Inside a robot's wrist, this part closes the input side of the last gear and carries its input shaft. A bevel gear hangs on the shaft's far end.

Datum: the gear unit's input face, z pointing away from the unit.

- Gear unit: 55 mm outside, mouth 38 mm, O-ring in its face just outside the mouth. Six M3 clearance holes on a 49 mm circle. A rotor inside ends at z = −4, but for a 10.4 mm neck that reaches −1.5.
- Wrist housing: 55 mm bore to a floor at z = 3, with matching M3 threads, then a 23 mm bore to z = 29.5.
- Shaft: 8 mm seat from z = −1.5 to a 10 mm collar at 15.5. It carries two 8 × 16 × 5 bearings, one at each end of the seat, with a spacer between their outer rings.
- The shaft goes in and out from the gear side.
- Tooth load: 38 N across the shaft at z = 34.6.
- Grease must stay in the gear. Quantity: 800 a year.

The bevel gear overhangs both bearings, whose centres are 12 mm apart. The nearer one carries 38 × 33.6 / 12 = 106 N, a light load, so 6061-T6 is strong enough. All the round fits share one axis, which makes this a turned part with six drilled holes.

A 3 mm flange, 54.8 mm across, is clamped between gear and housing and covers the O-ring. That shuts the joint but not the way out through the bearings, so both must be of the sealed kind. A 37.96 mm pilot enters the gear's mouth by 2 mm and centres the cap.

The bearings sit in one 16 mm bore inside a 22 mm hub, which leaves a 3 mm wall and clears the 23 mm housing bore. At the far end a lip of 13 mm bore stops the outer ring and lets the 10 mm collar through. At the gear end a circlip groove, 16.8 mm across, holds the set in. The nose beyond the groove ends at z = −3.6, 0.4 mm short of the rotor.

The part in build123d (millimetres):

```python
"""J6 input cap. Here z = 0 is the gear unit's output face; its input face, the brief's datum, is at z = 29."""

import math
from typing import NamedTuple
from build123d import *

LEAD = 0.5
PILOT_PLAY = 0.04
PITCH = {3: 0.5, 4: 0.7, 5: 0.8, 6: 1, 8: 1.25, 10: 1, 12: 1.75, 16: 1.5, 20: 1.5, 22: 1, 25: 1}
CLEAR = {3: 3.4, 4: 4.5, 5: 5.5, 6: 6.6, 8: 9}
COUNTERBORE = {3: 6, 4: 8, 5: 10, 6: 11, 8: 14}
NEAR, FAR, UP, DOWN, BACK, FRONT = (Vector(v) for v in ((0, -1, 0), (0, 1, 0), (0, 0, 1), (0, 0, -1), (1, 0, 0), (-1, 0, 0)))


class Reducer(NamedTuple):
    """A strain wave unit: output face at z = 0, input face at z = length."""
    d: float
    length: float
    nose: float
    step: float
    pcd: float
    count: int
    screw: int
    out_d: float
    out_length: float
    out_pcd: float
    out_count: int
    out_screw: int
    mouth: float
    cam: tuple
    hub: tuple
    shaft: float
    set_screw: tuple
    dowel: str


class Turned(NamedTuple):
    """A round piece along z from start; each step is (diameter, where it ends)."""
    start: float
    outside: list
    inside: list = []
    point: tuple = ()  # a cone on the last step: its length and its smallest diameter


SIZE_14 = Reducer(55, 29, 42.5, 12, 49, 6, 3, 31, 7.5, 23, 7, 3, 38, (34, 19, 25), (15, 14.6, 27.5), 8, (3, 17), "Small dowel")
WRIST_CAP_Z = 32
CAP_NOSE = [(22, 27), (SIZE_14.mouth - PILOT_PLAY, SIZE_14.length), (SIZE_14.d - 0.2, WRIST_CAP_Z)]
J6_CAP = Turned(25.4, [*CAP_NOSE, (22, 45.5)], [(16, 44.5), (13, 45.5)])
CIRCLIP = {16: (16.8, 1, 1.4), 28: (29.4, 1.2, 2.4)}  # spiral rings without lugs, in DIN 472 grooves: groove diameter, thickness, radial wall
GROOVES = {"J3 input cap": (28, 36.2), "J5 input cap": (16, 26.4), "J6 input cap": (16, 26.4), "Wrist trunnion": (16, 46)}


def frame(at, way, along=None):
    """A place whose z points along way."""
    return Plane(at, along or (FAR if abs(Vector(way).X) > 0.9 else BACK), way).location


def polar(r, degrees):
    return r * math.cos(math.radians(degrees)), r * math.sin(math.radians(degrees))


def spot(place, *xyz):
    return (place * Pos(*xyz)).position


def ring(place, pcd, count, z=0):
    """A bolt circle that starts half a pitch from x."""
    return [spot(place, *polar(pcd / 2, (k + 0.5) * 360 / count), z) for k in range(count)]


def spun(profile, place=Location()):
    """A solid of revolution from (r, z) corners."""
    return Solid.revolve(Face(Wire.make_polygon([(*polar(r, 37), z) for r, z in profile])), 360, Axis.Z).moved(place)


def flank(turned, inside=False):
    """The (r, z) corners of a turned piece's outside or bore, with a lead-in on every edge that stands out."""
    steps, way = (turned.inside, -1) if inside else (turned.outside, 1)
    points, start = [], turned.start
    for k, (d, end) in enumerate(steps):
        other = turned.outside if inside else turned.inside or [(0, 0)]
        drops = [way * (d - steps[n][0]) / 2 if 0 <= n < len(steps) else abs(d - other[0 if n < 0 else -1][0]) / 4 for n in (k - 1, k + 1)]
        first, last = (0 if not d or drop < 0.5 else 0.3 if min(drop, end - start) < 1.5 else LEAD for drop in drops)
        points += [(d / 2 - way * first, start), (d / 2, start + first)][not first:] + [(d / 2, end - last), (d / 2 - way * last, end)][not last:]
        start = end
    return [*points[:-2], (d / 2, end - turned.point[0]), (turned.point[1] / 2, end)] if turned.point and points else points


def section(turned):
    bore = flank(turned, True) or [(0, turned.start), (0, turned.outside[-1][1])]
    return Face(Wire.make_polygon([(r, 0, z) for r, z in flank(turned) + bore[::-1]]))


class Holes(NamedTuple):
    """Drilled, "tapped", "reamed" or "jig reamed" holes; sunk is the depth of a counterbore for a screw's head, point the drill's angle."""
    points: list
    way: Vector
    d: float
    depth: float
    kind: str = "drilled"
    through: bool = False
    sunk: float = 0
    point: float = 140

    @property
    def drill(self):
        return round(self.d - {"drilled": 0, "tapped": PITCH.get(self.d), "reamed": 0.2, "jig reamed": 0.2}[self.kind], 2)

    @property
    def drilled(self):
        return self.depth + (0.5 if self.through else {"drilled": 0, "tapped": 3 * PITCH.get(self.d, 0), "reamed": 1, "jig reamed": 0}[self.kind])

    @property
    def head(self):
        return COUNTERBORE[next(m for m in CLEAR if CLEAR[m] == self.d)]

    def solids(self):
        r, core, tip = self.d / 2, self.drill / 2, self.drilled + self.drill / 2 * math.tan(math.radians(90 - self.point / 2))
        mouth = [(self.head / 2, 0), (self.head / 2, -self.sunk), (r, -self.sunk)] if self.sunk else [(r, 0)]
        foot = [(r, -self.drilled), (0, -self.drilled)] if self.through else [(r, -self.depth), (core, -self.depth), (core, -self.drilled), (0, -tip)]
        return [spun(list(dict.fromkeys([(0, 0), *mouth, *foot])), frame(p, self.way)) for p in self.points]


def machine(features):
    for feature in features:
        add(feature.solids(), mode=Mode.SUBTRACT)


def circlip_groove(piece):
    bore, z = GROOVES[piece]
    with Locations((0, 0, z)):
        Cylinder(CIRCLIP[bore][0] / 2, CIRCLIP[bore][1] + 0.1, align=STANDING, mode=Mode.SUBTRACT)


def case_holes(gear, z, depth, sunk=0):
    return Holes(ring(Location(), gear.pcd, gear.count, z), UP, CLEAR[gear.screw], depth, through=True, sunk=sunk)


STANDING = (Align.CENTER, Align.CENTER, Align.MIN)
J6_INPUT_CAP_CUTS = [case_holes(SIZE_14, WRIST_CAP_Z, 3)]

with BuildPart() as cap:
    revolve(section(J6_CAP), Axis.Z)
    circlip_groove("J6 input cap")
    machine(J6_INPUT_CAP_CUTS)

result = cap.part
```
